Between a robot's side wall and the edge of its removable rear cover is a 0.6 mm gap that lets rain in. This part shuts it on one side. Datum: y = 0 drive axle, z = 0 ground.
- The wall is flat and upright. The cover's edge runs along it.
- The cover's inner face goes up at y = 50, bends at (50, 233.1) with 23 mm inside radius, slopes at 40° to (10.8, 266), bends there with 16 mm, and runs level to y = -24, the last 24 mm over the frame.
- A frame ends the gap at y = 0, and the floor's lip at z = 86.
- The cover comes off to the rear whenever the battery is changed, and must go back without the seal being refitted.
- Its five screws should pull it home easily.
- Rain, 0 to 40 °C.
- Two per robot, 600 a year.

A seal that survives cover changes should stay on the body, so this one sticks to the side wall and the cover presses on its outer edge. Closed-cell foam suits: it takes up no water and needs little force.

The section is 6 x 6 mm. With the cover on, 4.4 mm remains between the cover and a strip on the wall, a squeeze of 27%. Without that strip nothing stands behind the foam, and the cover's push of 1.6 mm shears it inwards and peels it from the wall. So I ask the shell's designer for an aluminium strip on each side wall, 1.5 mm thick, 6 mm wide and 198 mm long, welded on edge behind the foam and bent to its inner edge, 4.4 mm from the cover's inner face. It runs from the height of the floor's lip to 1 mm short of the frame. At 1.5 mm it clears the motor bracket, which ends at y = 43, by 1.1 mm; the weld stitches go on its inner side above z = 115, where the bracket's rounded corner leaves them room. The foam reaches 6 mm in from the wall, so it crosses the 0.6 mm gap and bears on about 5.4 mm of the cover's edge.

I cut it to the cover's own path instead of bending a straight strip round it. A bent strip would pull away from the wall at the two knees, just where rain runs down. Both bends share their centres with the cover's, so against that strip the squeeze is even all along. A steel-rule die makes this shape from 6 mm foam for little tooling money. The lower end stands on the floor's lip and leads water on down.

The part in build123d (millimetres):

```python
"""Cover seal. Closed-cell foam, stuck to a side wall from the top frame down to the floor's lip: it shuts the rear cover's seam and leads the rain on down. x, y are the body's y, z."""

import math
from build123d import *

SHEET = 2
TOP_Z = 268
FLOOR_LIP_Z = 86
FRAME_REAR = (-50, 0)
COVER_Y, COVER_KNEE_Y, COVER_SLOPE, COVER_RADII = 52, 11.5, 40, (16, 23)  # the flat slope seats stop button and aerials
COVER_SEAL, COVER_SEAL_SET = 6, 4.4  # foam of square section, free and squeezed against a strip on the wall


def tan(angle):
    return math.tan(math.radians(angle))


def outline(points):
    """A face through corners (x, y), or (x, y, radius) where they are rounded."""
    spots, ends, edges = [Vector(*p[:2]) for p in points], [], []
    for k, (point, spot) in enumerate(zip(points, spots)):
        if len(point) == 2:
            ends.append((spot, spot))
            continue
        back, on = (spots[k - 1] - spot).normalized(), (spots[(k + 1) % len(spots)] - spot).normalized()
        half = math.acos(back.dot(on)) / 2
        start, end = spot + back * (point[2] / math.tan(half)), spot + on * (point[2] / math.tan(half))
        edges.append(Edge.make_three_point_arc(start, spot + (back + on).normalized() * (point[2] / math.sin(half) - point[2]), end))
        ends.append((start, end))
    edges += [Edge.make_line(a[1], b[0]) for a, b in zip(ends, ends[1:] + ends[:1]) if (a[1] - b[0]).length > 1e-6]
    return Face(Wire(edges))


def bent(points, thickness):
    """The section of a bent sheet. The points run along one face with the metal on their left; a third number is an inside radius other than the thickness."""
    spots = [Vector(*p[:2]) for p in points]
    lefts = [Vector(0, 0, 1).cross(b - a).normalized() for a, b in zip(spots, spots[1:])]
    near, far = [], []
    for point, spot, before, after in zip(points, spots, lefts[:1] + lefts, lefts + lefts[-1:]):
        other = spot + (before + after) * (thickness / (1 + before.dot(after)))
        radius, turn = point[2] if len(point) > 2 else thickness, before.cross(after).Z
        radii = [(), ()] if abs(turn) < 1e-9 else [(radius + thickness * (turn > 0),), (radius + thickness * (turn < 0),)]
        near.append((spot.X, spot.Y, *radii[0]))
        far.append((other.X, other.Y, *radii[1]))
    return outline(near + far[::-1])


def cover_section(foot_z, front_y, inset, thickness):
    """A band that follows the rear cover, so far inside its skin."""
    lower_knee = TOP_Z - (COVER_Y - COVER_KNEE_Y) * tan(COVER_SLOPE) - inset * tan(45 - COVER_SLOPE / 2)
    upper_r, lower_r = (r + SHEET - inset - thickness for r in COVER_RADII)
    back, top = COVER_Y - inset, TOP_Z - inset
    return bent([(back, foot_z), (back, lower_knee, lower_r), (COVER_KNEE_Y - inset * tan(COVER_SLOPE / 2), top, upper_r), (front_y, top)], thickness)


with BuildPart() as seal:
    with BuildSketch():
        add(cover_section(FLOOR_LIP_Z, FRAME_REAR[1], SHEET + COVER_SEAL_SET - COVER_SEAL, COVER_SEAL))
    extrude(amount=COVER_SEAL)

result = seal.part
```
